The cover closes one liquid chamber of a diaphragm pump. Datum: its joint with the metal air cover, on the shaft's axis; z outwards, y up.

- Ten M10 threads in the air cover, on a 248 mm circle, the first level with the axis.
- The air cover's spigot, 227.6 mm across and 4 mm high, enters this cover.
- A 3 mm diaphragm lies on it at z = 4, free inside 206 mm. Its rim bead spans 215.6 to 226.4 mm and is 8.8 high.
- The diaphragm's plate carries a 41 mm hexagon that reaches z = 63.
- Manifolds bolt on above at y = 150 and below at y = −154, both centred on z = 43, with M8 screws at ±21 in z and ±45.5 across.
- Seats with 70 x 7 mm rims straddle both joints. The upper one's funnel hangs 18 mm into this cover, inside 56 mm. The lower one's 44.45 mm ball rises into this cover from a cone at 35° to its axis, where its centre rests 4.5 mm above the joint, and must pass 4 mm solids.
- A round label, 84 x 1.5 mm, is welded onto the middle of the outer face, at z = 85.5.

Acids and waste water to 60 °C, 8.4 bar in pulses. 10,000 a year.

Acid and 8.4 bar over a 206 mm opening call for a dome, moulded in glass-filled polypropylene. At 4.5 mm thick its membrane stress is 0.84 × 124 / 9 = 12 MPa. Ribs outside take the bending, and the chamber stays smooth. The dome clears the moving hexagon's corners by about 7 mm.

The rim's lip pinches the diaphragm by 0.5 mm, and its groove squeezes the bead by 1.3 mm, about 15%.

Six screw bosses are 41 mm high. The four beside the manifold pads rise to 76.5 mm, because the pads' corners reach 73.5 mm and the heads must stand clear.

Bare plastic threads would wear each time a manifold comes off, so each pad has four blind stainless M8 inserts. They ride on the side cores that form the ports and are moulded in.

Ribs in the lower port guide the ball and stop it after 10 mm, which opens 5.7 mm. Knit lines make a burst test essential.

The model, in build123d:

```python
"""Fluid cover."""

from math import atan2, copysign, cos, degrees, pi, radians, sin, sqrt, tan
from build123d import *

CUT = Mode.SUBTRACT
DRAFT = 0.5
SLOPE = tan(radians(DRAFT))
WALL, RIB, DRY_WALL = 4.5, 3, 2.4
LOW_SEAM_Z = 110
SHAFT_Z = 264
TOP_SEAM_Z = 414
SPLIT_X = 105
PORT_X = 148
PAD_X, PAD_Y, PAD_R, BARREL_R, PAD_SCREWS = 61, 110, 9, 43.5, (42, 91)
COLUMN_R = 8.5
PAD_RIB_ANGLE = 19
INSERT_D = 11
INSERT_L = 25
BALL_D, BALL_LIFT, WELL_R = 44.45, 10, 29
SEAT_R = 35
SEAT_H = 7
SEAT_FLOAT = 0.5
SEAT_BORE = 34
SEAT_LIP_Z = -10
SEAT_ANGLE = 35
LAND_R = WELL_R + 4
BALL_Z = SEAT_LIP_Z - SEAT_BORE / 2 / tan(radians(SEAT_ANGLE)) + BALL_D / 2 / sin(radians(SEAT_ANGLE))
COVER_R, RIM_H, BOLT_R, BOLTS, BOSS_D, SHORT_BOSS, LONG_BOSS = 137, 15, 124, 10, 19, 41, 76.5
DOME_R, DOME_H, CROWN_R, CROWN_H, RIB_H, MID_RING_R, COVER_RIBS = 126, 77, 45, 87, 82, 91, 20
PAD_FOOT, DUCT_R, DUCT_H, TOWER_W, TOWER_Y, PORT_H = 124, 17, 76, 65, -108, PORT_X - SPLIT_X
BOLT_HOLE, COVER_RIB, STRAP_Z, STRAP_Y, DRAIN, SPRUE_D, SPRUE_H, CAGE_L = 11, 4, 50, 95, (16, 7), 5.5, 81, 60
BOLT_PLACES = [(BOLT_R * cos(2 * pi * k / BOLTS), BOLT_R * sin(2 * pi * k / BOLTS),
                LONG_BOSS if k % 5 in (2, 3) else SHORT_BOSS) for k in range(BOLTS)]
TOP_PORT = Plane((0, TOP_SEAM_Z - SHAFT_Z, PORT_H), (0, 0, 1), (0, -1, 0))
LOW_PORT = Plane((0, LOW_SEAM_Z - SHAFT_Z, PORT_H), (0, 0, 1), (0, 1, 0))
CHAMBER_R = 103
GROOVE_R = 114
SPIGOT_H = 4
DIAPHRAGM_T = 3
PINCH = 0.5
ROUND_LABEL_D = 84
ROUND_LABEL_T = 1.5


def revolved(*points):
    """A round body about Z from its half section; a third number rounds that corner."""
    with BuildPart() as body:
        with BuildSketch(Plane.XZ) as section:
            Polygon(*[p[:2] for p in points], align=None)
            for r, z, radius in [p for p in points if len(p) == 3]:
                fillet(section.vertices().sort_by_distance((r, z, 0))[0], radius)
        revolve(axis=Axis.Z)
    return body.part


def peg(start, way, d, length, draft=DRAFT):
    """A drafted round boss or cored hole, d across at its start."""
    return Solid.make_cone(d / 2, d / 2 - length * tan(radians(draft)), length, Plane(start, z_dir=way))


def ring_rib(r, root, top, draft=DRAFT, t=RIB):
    flare = abs(top - root) * tan(radians(draft))
    return revolved((r - t / 2 - flare, root), (r + t / 2 + flare, root), (r + t / 2, top), (r - t / 2, top))


def pad_outline(inset=0):
    """The face on which a manifold meets a fluid cover."""
    x, y = PAD_X / 2 - inset, PAD_Y / 2 - inset
    with BuildSketch() as outline:
        Trapezoid(2 * x + 0.4, y, 90 - DRAFT, align=(Align.CENTER, Align.MIN))
        fillet(outline.vertices().group_by(Axis.Y)[-1], PAD_R - inset)
        mirror(about=Plane.XZ)
        Circle(BARREL_R - inset)
    return outline.sketch


def pad_pockets(depth, column_r=COLUMN_R):
    """Coring in a pad, round its well and the four columns that hold the inserts; ribs tie them together and centre the seat."""
    with BuildPart() as pockets:
        with BuildSketch():
            add(pad_outline(RIB))
            Circle(LAND_R, mode=CUT)
            with GridLocations(*PAD_SCREWS, 2, 2):
                Circle(column_r, mode=CUT)
            for angle in (-PAD_RIB_ANGLE, PAD_RIB_ANGLE, 90):
                Rectangle(RIB - 1, PAD_Y - PAD_R, rotation=angle, mode=CUT)
        extrude(amount=depth, taper=DRAFT)
    return pockets.part


def well(depth):
    """The bore behind a pad's face; half a seat floats in its mouth, and seals on the end of its wall."""
    mouth = SEAT_R + SEAT_FLOAT
    return revolved((0, 0), (mouth + 0.3, 0), (mouth, SEAT_H / 2), (WELL_R, SEAT_H / 2),
                    (WELL_R - (depth - SEAT_H / 2) * SLOPE, depth), (0, depth))


def guides(height):
    """Four ribs in a well that guide the ball and lean in to end its lift."""
    gap, stop = BALL_D / 2 + 0.8, BALL_Z + BALL_LIFT + BALL_D / sqrt(2)
    with BuildPart() as ribs:
        with BuildSketch(Plane.XY.offset(SEAT_H / 2)), PolarLocations(WELL_R + 1, 4, 45):
            Rectangle(20, RIB - 0.4, align=(Align.MAX, Align.CENTER))
        extrude(amount=height - SEAT_H / 2, taper=-DRAFT)
        add(revolved((0, 0), (gap + 0.4, 0), (gap, stop - gap), (12, stop - 12), (11, height), (0, height)), mode=CUT)
    return ribs.part


def blister(r, skirt=2):
    """A half ball on z = 0 with a drafted skirt under it."""
    with BuildPart() as bump:
        with BuildSketch(Plane.XZ):
            with BuildLine():
                CenterArc((0, 0), r, 0, 90)
                Polyline((0, r), (0, -skirt), (r + skirt * SLOPE, -skirt), (r, 0))
            make_face()
        revolve(axis=Axis.Z)
    return bump.part


def dome(inset=0):
    """The fluid cover's dome; with an inset, the chamber under it."""
    r, foot_z = CHAMBER_R + 5 - inset, -1 if inset else RIM_H - 3
    with BuildPart() as body:
        with BuildSketch(Plane.YZ):
            with Locations((0, DOME_H - DOME_R)):
                Circle(DOME_R - inset)
            Polygon((0, foot_z), (r, foot_z), (r - 1.5, CROWN_H), (0, CROWN_H), align=None, mode=Mode.INTERSECT)
        revolve(axis=Axis.Z)
    return body.part


def crown():
    """A dry ring on the dome, with ribs that carry the round label clear of the sprue's stub."""
    bore, root = ROUND_LABEL_D / 2 + 0.2, DOME_H - 12
    with BuildPart() as ring:
        add(revolved((bore - 0.2, root), (CROWN_R + 0.3, root), (CROWN_R, CROWN_H, 2), (bore, CROWN_H)))
        with BuildSketch(Plane.XY.offset(CROWN_H - ROUND_LABEL_T)), PolarLocations(bore + 1, BOLTS):
            Rectangle(28, RIB - 0.6, align=(Align.MAX, Align.CENTER))
        extrude(amount=root - CROWN_H + ROUND_LABEL_T, taper=-DRAFT)
        add(revolved((0, root), (SPRUE_D / 2 + 0.2, root), (SPRUE_D / 2, SPRUE_H + 0.3 * SPRUE_D), (0, SPRUE_H)))
    return ring.part


def outlet_duct(inset=0):
    """The passage from the crown up to the top pad."""
    start, end = (TOP_PORT.origin.Y, CROWN_R + 1) if inset else (PAD_FOOT + 2, CROWN_R - 2)
    r, back = DUCT_R - 0.9 * inset, RIM_H - RIB + 0.55 * inset
    with BuildPart() as duct:
        with BuildSketch():
            with Locations((0, DUCT_H - DUCT_R)):
                Circle(r)
            Polygon((-r - 0.5, back), (r + 0.5, back), (r, DUCT_H - DUCT_R), (-r, DUCT_H - DUCT_R), align=None)
        extrude(amount=start - end, taper=DRAFT)
    return Plane.XZ.offset(-start) * duct.part


def duct_strap():
    """The dome runs on under the duct and then levels out, to carry its hoop load across."""
    with BuildPart() as strap:
        add(dome())
        split(bisect_by=Plane((0, STRAP_Y, STRAP_Z), z_dir=(0, -SLOPE, 1)))
        with BuildSketch(Plane.XZ.offset(-STRAP_Y)), Locations((0, STRAP_Z + WALL / 2)):
            Rectangle(2 * DUCT_R, WALL)
        extrude(amount=STRAP_Y, taper=-DRAFT)
    return strap.part


def duct_drain():
    with BuildPart() as slot:
        with BuildSketch(Plane((0, CROWN_R + DRAIN[1] / 2, DUCT_H - WALL - 2))):
            SlotOverall(*DRAIN)
        extrude(amount=-DUCT_R, taper=-DRAFT)
    return slot.part


def inlet_tower(inset=0):
    """The domed housing of the lower ball, between two long bolts."""
    r = BARREL_R - 0.4 - inset
    with BuildPart() as tower:
        add(Pos(0, TOWER_Y, PORT_H) * Rot(-90, 0, 0) * blister(r, PAD_FOOT + TOWER_Y + 2 + inset))
        split(bisect_by=Plane.XY.offset(PORT_H))
        extrude(tower.faces().sort_by(Axis.Z)[0], amount=PORT_H - RIM_H + WALL - inset - 0.6, taper=-DRAFT)
        with BuildSketch(Plane.XZ.offset(COVER_R)):
            Trapezoid(TOWER_W + 1 - 2 * inset, 2 * PORT_H + 2, 90 - DRAFT, align=(Align.CENTER, Align.MIN))
        extrude(amount=-COVER_R / 2, taper=DRAFT, mode=Mode.INTERSECT)
    return tower.part


def barrel_chamfer(inset=0):
    return Plane((0, PAD_FOOT, LONG_BOSS + 1), z_dir=(0, 1, -1)).offset(inset)


def chamber_outline(inset=0):
    return peg((0, 0, 0), (0, 0, 1), 2 * (CHAMBER_R - 1.2 + WALL - inset), CROWN_H)


def tower_head():
    """The room over the lower ball's cage, open to the chamber."""
    return inlet_tower(WALL) & chamber_outline(WALL)


def cover_port(port):
    """All that is hollow behind one pad of the fluid cover."""
    depth = abs(port.origin.Y) - PAD_FOOT - 3.4
    with BuildPart() as coring:
        if port is LOW_PORT:
            with BuildSketch(port.offset(depth - 1)):
                Circle(BARREL_R - RIB - 0.3)
                Circle(LAND_R + 0.3, mode=CUT)
                Rectangle(PAD_Y, RIB - 0.4, mode=CUT)
                with Locations((RIM_H - 1.2 - PORT_H, 0)):
                    Rectangle(PAD_Y, TOWER_W - 3.6, align=(Align.MIN, Align.CENTER), mode=Mode.INTERSECT)
            extrude(amount=CAGE_L - depth, taper=DRAFT)
            add(chamber_outline(), mode=CUT)
        add(port * pad_pockets(depth, INSERT_D / 2 + 4))
        if port is TOP_PORT:
            split(bisect_by=barrel_chamfer(RIB))
    with BuildPart() as room:
        if port is TOP_PORT:
            add(outlet_duct(WALL))
            add(duct_strap(), mode=CUT)
            add(port * well(PAD_FOOT), mode=Mode.INTERSECT)
            add(port * well(depth))
        else:
            add(port * (well(CAGE_L) - guides(CAGE_L + 1)))
            with BuildSketch(Plane.XZ.offset(PAD_FOOT + 3)):  # a flat keeps the wall over the bead's groove
                Rectangle(WELL_R, 2 * RIM_H + 1.2)
            extrude(amount=-CAGE_L, taper=-DRAFT, mode=CUT)
        add(coring.part)
    return room.part


def insert_body():
    """Stands in the mould; the plastic fills its knurl and two grooves."""
    r = INSERT_D / 2
    grooves = [p for z in (6, 16) for p in ((r, z), (r - 0.7, z), (r - 0.7, z + 3), (r, z + 3))]
    return revolved((0, 0), (r, 0), *grooves, (r, INSERT_L), (0, INSERT_L))


def insert_places(port):
    return [port.location * place for place in GridLocations(*PAD_SCREWS, 2, 2)]


def cover_bolt_holes():
    """Those of the long bosses are square, which cores out the corners where they join the pads."""
    with BuildPart() as holes:
        for x, y, h in BOLT_PLACES:
            with BuildSketch(Plane((x, y, h))):
                RectangleRounded(BOLT_HOLE, BOLT_HOLE, 1.5) if h == LONG_BOSS else Circle(BOLT_HOLE / 2)
            extrude(amount=-h, taper=-DRAFT)
    return holes.solids()


def cover_ribs():
    """Radial ribs and two rings, under one cone."""
    spokes = [Rot(0, 0, (k + 0.5) * 360 / COVER_RIBS) for k in range(COVER_RIBS) if k % BOLTS not in (4, 5)]
    with BuildPart() as ribs:
        add(ring_rib(BOLT_R + 1, RIM_H - 1, SHORT_BOSS - 1, t=COVER_RIB))
        Box(2 * COVER_R, 2 * PAD_FOOT - 12, 2 * CROWN_H, mode=Mode.INTERSECT)
        add(ring_rib(MID_RING_R, RIM_H + 10, DOME_H - 10, t=DRY_WALL))
        with BuildSketch(Plane.XY.offset(RIM_H - 1)), Locations(spokes), Locations((CROWN_R - 2, 0)):
            Rectangle(BOLT_R - CROWN_R + 3, COVER_RIB + 0.3, align=(Align.MIN, Align.CENTER))
        extrude(amount=RIB_H, taper=DRAFT)
        add(revolved((0, 0), (COVER_R, 0), (COVER_R, SHORT_BOSS - 2), (BOLT_R - 2, SHORT_BOSS - 2), (MID_RING_R - 4, 62),
                     (CROWN_R - 1, RIB_H), (0, RIB_H)), mode=Mode.INTERSECT)
        # Low webs lead the dome's pull straight to each short bolt, and others stiffen the hollow rim
        with BuildSketch(Plane.XY.offset(RIM_H - 1)):
            with Locations([Rot(0, 0, degrees(atan2(y, x))) * Pos(BOLT_R - 8, 0) for x, y, h in BOLT_PLACES if h == SHORT_BOSS]):
                Rectangle(BOLT_R - MID_RING_R - 8, COVER_RIB, align=(Align.MAX, Align.CENTER))
        extrude(amount=18, taper=DRAFT)
        with BuildSketch(), Locations(spokes), Locations((COVER_R - 2, 0)):
            Rectangle(COVER_R - GROOVE_R - 4, RIB, align=(Align.MAX, Align.CENTER))
        extrude(amount=RIM_H - 2, taper=-DRAFT)
    return ribs.part


def cover_pad(port):
    seam = port.origin.Y
    with BuildPart() as pad:
        with BuildSketch(port):
            add(pad_outline())
        extrude(amount=abs(seam) - PAD_FOOT + 1)
        add(peg((0, 0, RIM_H - 3), (0, 0, 1), 2 * COVER_R - 0.2, PAD_R, -DRAFT))
        with BuildSketch(Plane((0, seam, 0))):
            Rectangle(PAD_Y + 0.3, 2 * (abs(seam) - PAD_FOOT) + 0.8)
        extrude(amount=2 * PORT_H, taper=DRAFT, mode=Mode.INTERSECT)
        if port is TOP_PORT:
            split(bisect_by=barrel_chamfer())
    return pad.part


under, lip = RIM_H - 3.5, SPIGOT_H + DIAPHRAGM_T - PINCH
with BuildPart() as cover:
    # Rim, with the lip that pinches the diaphragm and the groove for its bead
    add(revolved((CHAMBER_R - 1, RIM_H), (COVER_R - 0.2, RIM_H, 3), (COVER_R, 0), (COVER_R - 3, 0), (COVER_R - 3.2, under),
                 (GROOVE_R + 2.8, under), (GROOVE_R + 2.6, 0), (GROOVE_R + 0.1, 0), (GROOVE_R - 0.1, under),
                 (CHAMBER_R + 4, under), (CHAMBER_R + 3.8, lip), (CHAMBER_R - 0.8, lip, 2.5)))
    add([dome(), crown()])
    add(cover_ribs())
    add([peg(place, (0, 0, -1), BOSS_D, place[2] - RIM_H + 1, -DRAFT) for place in BOLT_PLACES])
    add([peg((x, y, 0), (0, 0, 1), BOSS_D - 2.4, RIM_H - 1, -DRAFT) for x, y, _ in BOLT_PLACES])
    with BuildSketch(Plane.XY.offset(LONG_BOSS - WALL)):
        with Locations([(x, copysign(PAD_FOOT - 2, y)) for x, y, h in BOLT_PLACES if h == LONG_BOSS]):
            Rectangle(BOSS_D - 1, 6)
    extrude(amount=RIM_H + WALL - LONG_BOSS - 1, taper=-DRAFT)
    add([outlet_duct(), inlet_tower()])
    add([cover_pad(TOP_PORT), cover_pad(LOW_PORT)])
    add(dome(WALL), mode=CUT)
    add([tower_head(), duct_drain()], mode=CUT)
    add([cover_port(TOP_PORT), cover_port(LOW_PORT)], mode=CUT)
    add(cover_bolt_holes(), mode=CUT)
    add([place * insert_body() for port in (TOP_PORT, LOW_PORT) for place in insert_places(port)], mode=CUT)

result = cover.part
```
